An air cylinder swings about its rear end while it lifts a boom. Please design the pin there.

The cylinder's clevis has two ears with Ø25 mm holes, 70 mm apart inside and 130 mm over the outside. Between them sits a fixed boss, 69.5 mm wide, with a bronze bush at each end; each bush has a 25 mm bore and is 25 mm long. The cylinder pushes with up to 7.9 kN and swings through up to 64° on every lift, about 300 times a day. The pin must come out with ordinary hand tools when the cylinder is changed. The air is full of cement and fertiliser dust. One is needed per machine, 200 a year.

Each half of the load, 3.95 kN, passes from the middle of an ear to the middle of a bush, 28 mm further in. That bends the pin with 110 N·m, or 72 MPa at Ø25 mm. C45 carries it easily; the steel is chosen because it can be hardened, as the bushes rub on it all day. Their pressure is 7,900 / (2 × 25 × 25) = 6.3 MPa.

The shank is Ø24.95 mm, to slide in by hand. A head of Ø33 × 4 mm stops it at one ear, and a circlip holds it at the other, so pliers are the only tool needed. The groove begins 130.2 mm from the head and is 0.1 mm wider than the circlip, which leaves 0.3 mm of float, and 3 mm of steel stand behind it.

The pin is turned from bar, hardened, ground and zinc plated. Its end is chamfered 1 mm to find the bushes.

The part in build123d (millimetres):

```python
"""Rear pin."""

from math import hypot
from build123d import *

PLATE_6 = 6.35
PLATE_8 = 7.94
PLATE_10 = 9.53
PIN_PLAY = 0.05  # off each hinge pin
SHIM = 1  # rings to DIN 988 under the pins' heads in welded forks, picked to fill what the welding leaves
CIRCLIP = {10: (1, 9.6, 1.1, 3.3), 15: (1, 14.3, 1.1, 3.6), 16: (1, 15.2, 1.1, 3.7), 25: (1.2, 23.9, 1.3, 4.4), 30: (1.5, 28.6, 1.6, 5)}  # DIN 471: thickness, groove, its width, lug
POST_W = 63.5
BOOM_W = 50.8
EYE_GAP = 13
PIN_HEAD, PIN_HEAD_H, PIN_FLOAT, PIN_END = 8, 4, 0.2, 3  # head over the pin's diameter, its height, gap from the grip to the groove, stock past the circlip
CLEVIS_W = 130
CLEVIS_PIN = 25
ROD_PIN = 30
BOOM_PIN = 30
HOOK_PIN = 16
HOOK_FORK = 26
SWAY_PIN = 10
LINK_PIN = 15
LINK_PLAY = 0.5
CROSS_HALF = 18
LINKS_X = (CROSS_HALF + 2 * LINK_PLAY + 1.5 * PLATE_8, CROSS_HALF + LINK_PLAY + PLATE_8 / 2)  # this line and the next serve two other pins of the machine
LEVERS_X = (LINKS_X[0] + PLATE_8 + LINK_PLAY, LINKS_X[1] - PLATE_8 - LINK_PLAY)
UP = (Align.CENTER, Align.CENTER, Align.MIN)
DOWN = (Align.CENTER, Align.CENTER, Align.MAX)


def rims(body, d, z=None):
    """The round edges of that diameter about the z axis, at one height or at all."""
    edges = body.edges().filter_by(GeomType.CIRCLE).filter_by(lambda e: abs(2 * e.radius - d) < 0.01 and hypot(e.arc_center.X, e.arc_center.Y) < 0.01)
    return edges if z is None else edges.filter_by(lambda e: abs(e.arc_center.Z - z) < 0.01)


def circlip_end(pin, d, shank, grip):
    """The groove for a DIN 471 circlip behind a grip, and the lead-in past it."""
    _, floor, width, _ = CIRCLIP[d]
    chamfer(rims(pin, shank, grip + PIN_FLOAT + width + PIN_END), 1)
    with BuildSketch(Plane.XY.offset(grip + PIN_FLOAT)) as groove:
        Circle(d)
        Circle(floor / 2, mode=Mode.SUBTRACT)
    extrude(groove.sketch, width, mode=Mode.SUBTRACT)


def pin_length(d, grip):
    return grip + PIN_FLOAT + CIRCLIP[d][2] + PIN_END


FORKS = {"boom": POST_W + 2 * PLATE_10, "rod": BOOM_W + 2 * PLATE_8, "rear": CLEVIS_W, "hook": EYE_GAP + 2 * PLATE_6, "sway": HOOK_FORK,
         "lever": 2 * LEVERS_X[0] + PLATE_8, "link": 2 * (LINKS_X[1] + LINK_PLAY) + PLATE_8}
GRIPS = {  # each hinge pin: its diameter, and its length from the head to the circlip
    "boom": (BOOM_PIN, FORKS["boom"] + SHIM),
    "rod": (ROD_PIN, FORKS["rod"] + SHIM),
    "rear": (CLEVIS_PIN, FORKS["rear"]),
    "hook": (HOOK_PIN, FORKS["hook"] + SHIM),
    "sway": (SWAY_PIN, FORKS["sway"]),
    "lever": (LINK_PIN, FORKS["lever"]),
    "link": (LINK_PIN, FORKS["link"]),
}


def hinge_pin(d, grip):
    with BuildPart() as pin:
        Cylinder((d + PIN_HEAD) / 2, PIN_HEAD_H, align=DOWN)
        Cylinder((d - PIN_PLAY) / 2, pin_length(d, grip), align=UP)
        chamfer(rims(pin, d + PIN_HEAD, -PIN_HEAD_H), 1)
        circlip_end(pin, d, d - PIN_PLAY, grip)
    return pin.part


result = hinge_pin(*GRIPS['rear'])
```
